- 3,000 a year: one side of a robot's thigh. It joins two servos, and a separate plate joins their other side. Along the top that plate, 1.5 thick, has this side's outline.
- Datum: lift axis, on the servos' output faces; x outward, y up. The knee axis is at (63, 35).
- Both cases are 20 wide and 40 deep, and reach 30.5 behind their axes. The lift servo's runs 53° upward; the knee servo's runs level, back toward the hip.
- M2 threads at (22.5, 17.5), (10.6, 26.5), (35.5, 27.5) and (35.5, 42.5).
- Round each axis a boss, 13 across, stands 1.5 high. Over it a disc, 20 across, turns 3 mm above the face, and forks sweep 6 mm above it.
- Either servo can stall at 3.4 N m; the two sides share it.
- The upper side, between the servos, must be shielded from fingers and knocks, yet let heat out.

At stall each side takes half the torque on two screws 15 mm apart: 1.7 / 0.015 = 113 N a screw. In 1.5 mm sheet that is 113 / (2 × 1.5) = 38 MPa of bearing pressure, so 1.5 mm aluminium 5052-H32 is enough. The piece is laser-cut, folded and anodised. The screw holes are 2.1 mm, drilled in a jig after folding, because any slack there becomes play at the foot.

The side ends 8 mm short of each axis and so clears the bosses by 1.5; its edge passes 1.5 under the discs. With the screws' 1.6 mm heads it stands 3.1 high, under the forks' 6.

The shield is folded from the same sheet. It drops 90° across the cases and slopes at 34°, close to the line between the servos' upper corners. Three slots, 2 mm wide, let heat out and keep fingers off. At its upper end a tab runs level, 3 mm above the knee servo; at the lower end another turns down beside the lift servo, 9° steeper than its case. Past its first fold the shield is 38 wide, so that it and its tabs end 0.5 mm short of the other side's plate. At 39 they would reach 0.5 past the cases' far faces, and there the lower tab's tip would have no clearance from that plate's edge: with any scatter in the folds it could keep the plate from lying flat.

The model, in build123d:

```python
"""Thigh cover. The side on the servos' output faces, with the slotted back and its two tabs. z = 0 lies midway through the cases, 20 below those faces."""

from math import atan2, cos, degrees, dist, radians, sin, tan
from build123d import *

T = BEND_R = 1.5  # every bend has an inside radius of one thickness
CORNER = T + BEND_R
M2_FIT = 2.1  # drilled in a jig for the screws that carry a servo's torque: they bear in shear, and clock their link to 0.4 deg
KNEE_X, KNEE_Y = 63, 35  # from the lift axis: 72 long, 29 deg up
SERVO_W = 20
SERVO_H = 40
SERVO_HOLES, SERVO_HOLE_Y = (27.5, 18), 7.5
LIFT_SERVO_ANGLE = 53
THIGH_EDGE, THIGH_END = 12, 8
RIDGE, BACK_SLOPE, BACK_LENGTH = (35, 49.5), 34, 38
KNEE_TAB, HIP_TAB, HIP_TAB_BEND, BACK_W = 19, 13, 28, 38  # back and tabs end 0.5 short of the other side's plate
BACK_SLOT_W, BACK_SLOT_PITCH, BACK_SLOTS = 2, 9, (21, 29, 21)
THIGH_HOLE, THIGH_HOLE_D = (24.5, 29.5), 9
ONWARD = (Align.CENTER, Align.MIN)


def polar(length, angle, start=(0, 0)):
    return start[0] + length * cos(radians(angle)), start[1] + length * sin(radians(angle))


def mirrored(corners):
    """The corners of a right half, and after them those of the left."""
    return [*corners, *((-x, *rest) for x, *rest in reversed(corners) if x)]


def outline(corners):
    """A face through corners (x, y), or (x, y, radius) where they are rounded."""
    with BuildSketch() as shape:
        Polygon(*[c[:2] for c in corners], align=None)
        for x, y, *radius in corners:
            if radius:
                fillet(shape.vertices().sort_by_distance((x, y, 0))[0], radius[0])
    return shape.sketch


def setback(angle, radius=CORNER):
    """From the sharp corner of a fold to where its radius begins."""
    return radius * tan(radians(angle / 2))


def bend_frame(face, a, b, angle, t):
    """The place of the edge a-b, and the height of the bend's axis over it."""
    edge = face.location * Pos((a[0] + b[0]) / 2, (a[1] + b[1]) / 2) * Rot(0, 0, degrees(atan2(b[1] - a[1], b[0] - a[0])))
    return edge, 2 * t if angle > 0 else -t


def beyond_bend(face, a, b, angle, t=T):
    """The plane of the flat that follows a bend: x runs from a to b about their middle, y away from the bend."""
    edge, height = bend_frame(face, a, b, angle, t)
    return Plane(edge * Pos(0, 0, height) * Rot(angle, 0, 0) * Pos(0, 0, -height))


def bend(face, a, b, angle, t=T):
    """Edge flange: bends the sheet that lies on face, right of its edge a-b, toward +z by angle. Gives the next flat's plane."""
    edge, height = bend_frame(face, a, b, angle, t)
    with BuildSketch(Plane(edge * Rot(90, 0, 0))) as section:
        Rectangle(dist(a, b), t, align=ONWARD)
    revolve(section.sketch, Axis((edge * Pos(0, 0, height)).position, Plane(edge).x_dir * (1 if angle > 0 else -1)), abs(angle))
    return beyond_bend(face, a, b, angle, t)


def holes(spots, diameter):
    with BuildSketch() as pattern:
        with Locations(*spots):
            Circle(diameter / 2)
    add(pattern.sketch, mode=Mode.SUBTRACT)


def slot(at, size, angle=0):
    with BuildSketch() as shape:
        with Locations(at):
            SlotOverall(*size, rotation=angle)
    add(shape.sketch, mode=Mode.SUBTRACT)


def servo_screws(x, y, heading, rows=SERVO_HOLES[:1]):
    """The screws of a servo whose axis stands at x, y and whose output end points along heading."""
    return [polar(side * SERVO_HOLE_Y, heading + 90, polar(-back, heading, (x, y))) for back in rows for side in (-1, 1)]


def by_lift_servo(along, across):
    return polar(across, LIFT_SERVO_ANGLE + 90, polar(along, LIFT_SERVO_ANGLE))


THIGH_SCREWS = servo_screws(0, 0, LIFT_SERVO_ANGLE + 180) + servo_screws(KNEE_X, KNEE_Y, 0)
BACK_FLAT = BACK_LENGTH - setback(BACK_SLOPE) - setback(HIP_TAB_BEND)
BACK_HIGH = polar(-setback(BACK_SLOPE), BACK_SLOPE, polar(CORNER, BACK_SLOPE - 90, RIDGE))
BACK_LOW = polar(-BACK_FLAT, BACK_SLOPE, BACK_HIGH)


def thigh_outline(lower_edge):
    """The side of a thigh, with the lift axis at the origin; lower_edge runs along the lift servo."""
    crotch = (KNEE_Y - THIGH_EDGE + THIGH_EDGE * cos(radians(LIFT_SERVO_ANGLE))) / sin(radians(LIFT_SERVO_ANGLE))
    end = KNEE_X - THIGH_END
    return outline([
        *lower_edge, (*by_lift_servo(crotch, -THIGH_EDGE), 1), (end, KNEE_Y - THIGH_EDGE, 1.5), (end, BACK_HIGH[1], 1.5),
        BACK_HIGH, BACK_LOW, (*by_lift_servo(THIGH_END, SERVO_W / 2 + 0.5), 1.5),
    ])


side, half = Plane.XY.offset(SERVO_H / 2), BACK_FLAT / 2
with BuildPart() as cover:
    with BuildSketch(side):
        add(thigh_outline([(*by_lift_servo(THIGH_END, -THIGH_EDGE), 1.5)]))
        holes([THIGH_HOLE], THIGH_HOLE_D)
        holes(THIGH_SCREWS, M2_FIT)
    extrude(amount=T)
    back = bend(side, BACK_LOW, BACK_HIGH, -90)
    with BuildSketch(back):
        Rectangle(BACK_FLAT, BACK_W, align=ONWARD)
        for k, length in enumerate(BACK_SLOTS, -1):
            slot((0, SERVO_H / 2 - BEND_R + k * BACK_SLOT_PITCH), (length, BACK_SLOT_W))
    extrude(amount=T)
    for a, b, angle, length in (((half, BACK_W), (half, 0), BACK_SLOPE, KNEE_TAB), ((-half, 0), (-half, BACK_W), HIP_TAB_BEND, HIP_TAB)):
        with BuildSketch(bend(back, a, b, -angle)):
            add(outline(mirrored([(BACK_W / 2, 0), (BACK_W / 2, length, 1.5)])))
        extrude(amount=T)

result = cover.part
```
